- Takes the drive for a robot's last axis from a belt pulley, through the hollow wrist pivot, into a gearbox.
- Positions along the axis from the forearm's machined side face, outward positive:
  - pulley, 16 to 29, bore 14 with a 5 mm keyway
  - two 6001 ball bearings (12 x 28 x 8), 0 to 8 and -34 to -26, in fixed seats
  - gearbox input hub, -66 to -42, bore 12.03 with a 4 mm keyway
- The shaft goes in from the pulley's side, while the pivot with both bearings is off the arm. The pivot then goes into the wrist from outside, and the shaft's end enters the gearbox hub.
- Torque 2.5 N m at peak, both ways; belt pull about 250 N; up to 5,900 rpm.
- 20 a year.

Bearings and hubs fix the diameters, so what remains is the order of steps and how the shaft is held endways. It has to enter from outside, so nothing that passes the bearings may be thicker than their bore: 12 through the gearbox hub and both bearings, then a 16 mm collar from 8 to 16, then 14 for the pulley. The collar stops against the outer bearing's inner ring and spaces the pulley. The 12 mm part is ground 0.01 over size, so the rings cannot creep. The gearbox key, 4 high in a seat 2.5 deep, stands 1.5 proud and cannot pass the bearings: it is put in once the shaft is through them, before the pivot goes into the wrist.

Belt pull acts 18.5 mm outside the bearing's middle: 250 x 18.5 / 170 = 27 MPa in bending. Torque at the gearbox keyseat, taken on the 9.5 mm left beside it, adds no more than 15 MPa there. C45 needs no hardening for that.

It is turned from bar, 92 long, with two round-ended keyseats milled in, 10 and 12 long.

The part in FreeCAD (millimetres):

```python
"""J6 cross shaft."""

import FreeCAD as App
import Part
from FreeCAD import Vector

JOURNAL_PRESS = 0.01


def lathe(profile):
    """A profile of (radius, z) revolved about the z axis."""
    points = [Vector(r, 0, z) for r, z in profile]
    outline = Part.Face(Part.makePolygon(points + points[:1]))
    return outline.revolve(Vector(0, 0, 0), Vector(0, 0, 1), 360)


def slot(d, station, length, width, depth):
    """A keyseat on the +x side of a shaft, length between the centres of its ends."""
    x = d / 2 - depth  # the floor
    r = width / 2
    z0, z1 = station - length / 2, station + length / 2
    a, b = Vector(x, -r, z0), Vector(x, -r, z1)
    c, e = Vector(x, r, z1), Vector(x, r, z0)
    outline = Part.Wire([
        Part.LineSegment(a, b).toShape(),
        Part.Arc(b, Vector(x, 0, z1 + r), c).toShape(),
        Part.LineSegment(c, e).toShape(),
        Part.Arc(e, Vector(x, 0, z0 - r), a).toShape(),
    ])
    return Part.Face(outline).extrude(Vector(depth + 1, 0, 0))


CROSS_JOURNAL = (12 + JOURNAL_PRESS) / 2  # radius, ground to k5
PULLEY_KEY = (14, 23, 5, 5, 3)
BEVEL_KEY = (12, -52, 8, 4, 2.5)
CROSS_SHAFT = [(0, -62), (5.5, -62), (CROSS_JOURNAL, -61.5), (CROSS_JOURNAL, 8), (8, 8), (8, 16), (7, 16), (7, 29.5), (6.5, 30), (0, 30)]
keyseats = [PULLEY_KEY, BEVEL_KEY]

part = lathe(CROSS_SHAFT)
for keyseat in keyseats:
    part = part.cut(slot(*keyseat))

result = part
Part.show(result)
```
